Between a robot's front hood and tail shell, each flank has a slanting gap. Cables behind it need access, so a removable panel fills it. This is the left one; 200 a year.

x from the nose, z from the floor, mm:
- Flank: straight along x. Distance from the centreline 436 at z 758, 430 at 860, 415 at 962, 375 at 1056, 322 at 1111.
- Hood's edge: an arc through (634, 680), (756, 895), (960, 1110).
- Tail shell's edge: (853, 680), (1060, 888), (1078, 960), (1010, 1110), then level forward to the hood; corners rounded by 20.
- Below these, both edges run upright to z 665. There a black side cover follows after a fine joint of 0.5 mm, and ahead of x 737 a battery door with its top at z 663. Even 2 mm seams elsewhere.
- Screw tabs at (656, 692), (834, 961), (841, 692), (1036, 885), 4.15 mm under the outer skin.
- A camera housing, 0.3 kg, is bonded on at (1002, 1008); its USB plug must pass.
- Visible, wiped with disinfectant.

The flank curves only in height and is straight along the machine. A flat sheet can follow that without stretching, so I drape 4 mm ABS, cut 30 mm oversize all round, hot over a simple form. Outline and holes are routed only then, with the panel on the form: the sheet shrinks when it is heated, and 1% of the panel's 440 mm is already twice a seam. Vacuum forming would need the same trimming, and a tool with vents and a sealed edge besides.

To keep the bend true, the section is built from arcs that run into each other, following the given widths. The sheet's 4 mm fill the depth above the tabs with 0.15 mm to spare, so the panel lies flush once screwed down.

Along the tail shell's slanting edge the panel stands back 2 mm. Along the hood, a shift of 2 mm in x would leave only 1.5 to 1.8 mm square to the edge. So the shift grows from 2.1 mm at the foot to 2.6 mm at the top, and the seam measures 1.9 to 2.1 mm on the skin. At the top the flank leans in, and a panel that ended at z 1107.5 would leave a seam about 4 mm wide. It ends at z 1108.8 instead: 1.2 mm in height, which is 2 mm along the skin. Four 4.5 mm holes take the screws, two along each seam, where a loose edge would show. A 24 mm hole behind the camera housing lets the USB plug through, so panel and camera come off together and are then unplugged. Paint covers the cut edges.

The part in FreeCAD (millimetres):

```python
"""Left side panel."""

import math
import FreeCAD as App
import Part
from FreeCAD import Vector

X, Y = Vector(1, 0, 0), Vector(0, 1, 0)
WALL = 4
SEAM = 2
BELT_Z = 665
DOME = ((655, 442.5), (761, 436), (851, 426), (971, 444), (1073, 394), (1125, 300))  # z, half width
SEAM_FOOT = 680  # the seams run upright below this
HOOD_SEAM = ((634, SEAM_FOOT), (756, 895), (960, 1110))  # x, z on an arc
HOOD_SHIFT = (1.05, 1.25, 1.3)  # the seam's width along x at these points, over its width square to the edge on the skin
TOP_SEAM = 1.2  # height of the seam above the panel, which is 2 along the leaning skin
PANEL_SEAM = ((853, SEAM_FOOT), (1060, 888), (1078, 960), (1010, 1110))
PANEL_SCREW_AT = ((656, 692), (834, 961), (841, 692), (1036, 885))
POD_AT = (1002, 1008)
X0, LENGTH = 600, 600  # the stretch along x that the panel is cut from


def outline(corners):
    """Edges through (point, radius) corners; a radius rounds that corner."""
    edges = []
    start = corners[0][0]
    for i in range(1, len(corners)):
        corner, r = corners[i]
        if r:
            u = (start - corner).normalize()
            v = (corners[i + 1][0] - corner).normalize()
            half = u.getAngle(v) / 2
            a, b = corner + u * (r / math.tan(half)), corner + v * (r / math.tan(half))
            middle = corner + (u + v).normalize() * (r / math.sin(half) - r)
            edges += [Part.LineSegment(start, a).toShape(), Part.Arc(a, middle, b).toShape()]
            start = b
        else:
            edges.append(Part.LineSegment(start, corner).toShape())
            start = corner
    return edges


def blend(rows, t):
    n = len(rows) - 1
    return [sum(math.comb(n, k) * t ** k * (1 - t) ** (n - k) * v for k, v in enumerate(column)) for column in zip(*rows)]


def spot(t, x=X0):
    """A point on the dome's flank."""
    z, half = blend(DOME, t)
    return Vector(x, half, z)


def skin_hole(d, x, z):
    """A drill square to the dome's flank, from 2 above the skin."""
    low, high = 0.0, 1.0
    for _ in range(60):
        t = (low + high) / 2
        if spot(t).z < z:
            low = t
        else:
            high = t
    rise = spot(t + 1e-5) - spot(t - 1e-5)
    normal = Vector(0, rise.z, -rise.y).normalize()
    return Part.makeCylinder(d / 2, 10, spot(t, x) + normal * 2, normal * -1)


def hood_zone(grow):
    """Side view of all that lies ahead of the hood's seam."""
    seam = [Vector(x + grow * k, 0, z) for k, (x, z) in zip(HOOD_SHIFT, HOOD_SEAM)]
    rest = Part.makePolygon([seam[2], Vector(seam[2].x, 0, 1200), Vector(-50, 0, 1200),
                             Vector(-50, 0, 600), Vector(seam[0].x, 0, 600), seam[0]])
    return Part.Face(Part.Wire([Part.Arc(*seam).toShape()] + rest.Edges))


def tail_zone(grow):
    """Side view of all that lies behind the side panel's seam."""
    x, z = HOOD_SEAM[2][0] + SEAM, HOOD_SEAM[2][1] + 0.45 * grow  # the level edge grows by less, and stays just above the panel's top
    (x2, z2), (x3, z3) = PANEL_SEAM[2:]
    top = (x3 + (x3 - x2) * (z - z3) / (z3 - z2), z)  # further along the slanting edge
    foot = (PANEL_SEAM[0][0], 600)
    corners = [(*foot, 0), (*PANEL_SEAM[0], 0), *[(*p, 20) for p in (*PANEL_SEAM[1:3], top)],
               (x, z, 0), (x, 1200, 0), (1400, 1200, 0), (1400, 600, 0), (*foot, 0)]
    edges = outline([(Vector(cx, 0, cz), r) for cx, cz, r in corners])
    return Part.Face(Part.Wire(edges)).makeOffset2D(grow)


def flank_line():
    """The dome's flank in the front view, as arcs between its tangents."""
    tangents = [(spot(t), (spot(t) - spot(t - 1e-5 if t > 0.3 else 0)).normalize())
                for t in (0.28, 0.46, 0.56, 0.66, 0.76, 0.84, 0.91, 0.98)]
    corners = []
    for (p, u), (q, v) in zip(tangents, tangents[1:]):
        corner = p + u * ((q - p).cross(v).x / u.cross(v).x)
        reach = min((corner - p).Length, (corner - q).Length) - WALL
        corners.append((corner, reach / math.tan(u.getAngle(v) / 2)))
    return Part.Wire(outline([(spot(0), 0), *corners, (tangents[-1][0], 0)]))


def outward(face, point):
    """The skin's normal at a point."""
    normal = face.normalAt(*face.Surface.parameter(point))
    return normal if normal.y > 0 else normal * -1


def climb(edge, n):
    """n + 1 points along an edge, from its low end to its high end."""
    low, high = sorted((v.Point for v in edge.Vertexes), key=lambda p: p.z)
    a, b = edge.ParameterRange
    between = [edge.valueAt(a + (b - a) * k / n) for k in range(1, n)]
    return [low, *sorted(between, key=lambda p: p.z), high]


def spline(points):
    curve = Part.BSplineCurve()
    curve.interpolate(Points=points, Parameters=[float(k) for k in range(len(points))])
    return curve.toShape()


def thick_band(skin):
    """The skin's full length, WALL thick."""
    outer, inner, ends = [], [], []
    for face in sorted(skin.Faces, key=lambda f: f.CenterOfMass.z):
        edge = [e for e in face.Edges if e.BoundBox.XMax < X0 + 1][0]
        above = climb(edge, 2)
        below = [p - outward(face, p) * WALL for p in above]
        for points, edges in ((above, outer), (below, inner)):
            if isinstance(face.Surface, Part.Plane):
                edges.append(Part.LineSegment(points[0], points[2]).toShape())
            else:
                edges.append(Part.Arc(*points).toShape())
        ends += [(above[0], below[0]), (above[2], below[2])]
    bottom, top = Part.LineSegment(*ends[0]).toShape(), Part.LineSegment(*ends[-1]).toShape()
    return Part.Face(Part.Wire(outer + [top] + inner[::-1] + [bottom])).extrude(X * LENGTH)


def seam_cuts(skin):
    """All that lies beyond the skin's front and rear edges, which are cut square to the skin."""
    cuts = []
    for face in skin.Faces:
        for edge in face.Edges:
            ends = [v.Point.z for v in edge.Vertexes]
            if max(ends) - min(ends) < 1e-3:
                continue  # runs along x
            straight = isinstance(edge.Curve, (Part.Line, Part.LineSegment))
            points = climb(edge, 1 if straight else 24)
            normals = [outward(face, p) for p in points]
            above = [p + n for p, n in zip(points, normals)]
            below = [p - n * (WALL + 1) for p, n in zip(points, normals)]
            if straight:
                wall = Part.Face(Part.makePolygon([above[0], above[1], below[1], below[0], above[0]]))
            else:
                wall = Part.makeRuledSurface(spline(above), spline(below))
            way = -1 if edge.CenterOfMass.x < face.CenterOfMass.x else 1
            cuts.append(wall.extrude(X * (400 * way)))
    return cuts


def side_panel():
    z0, z1 = BELT_Z + 0.3, HOOD_SEAM[2][1] - TOP_SEAM
    flank = flank_line().extrude(X * LENGTH)
    flank = flank.common(Part.makeBox(LENGTH + 200, 400, z1 - z0, Vector(X0 - 100, 100, z0)))
    skin = flank.cut(hood_zone(SEAM).extrude(Y * 510))
    skin = skin.cut(tail_zone(SEAM).extrude(Y * 510))
    panel = thick_band(flank).cut(seam_cuts(skin))
    holes = [skin_hole(4.5, x, z) for x, z in PANEL_SCREW_AT]
    holes.append(skin_hole(24, *POD_AT))  # camera cable
    return panel.cut(holes)


part = side_panel()

result = part.mirror(Vector(0, 0, 0), Y)
Part.show(result)
```
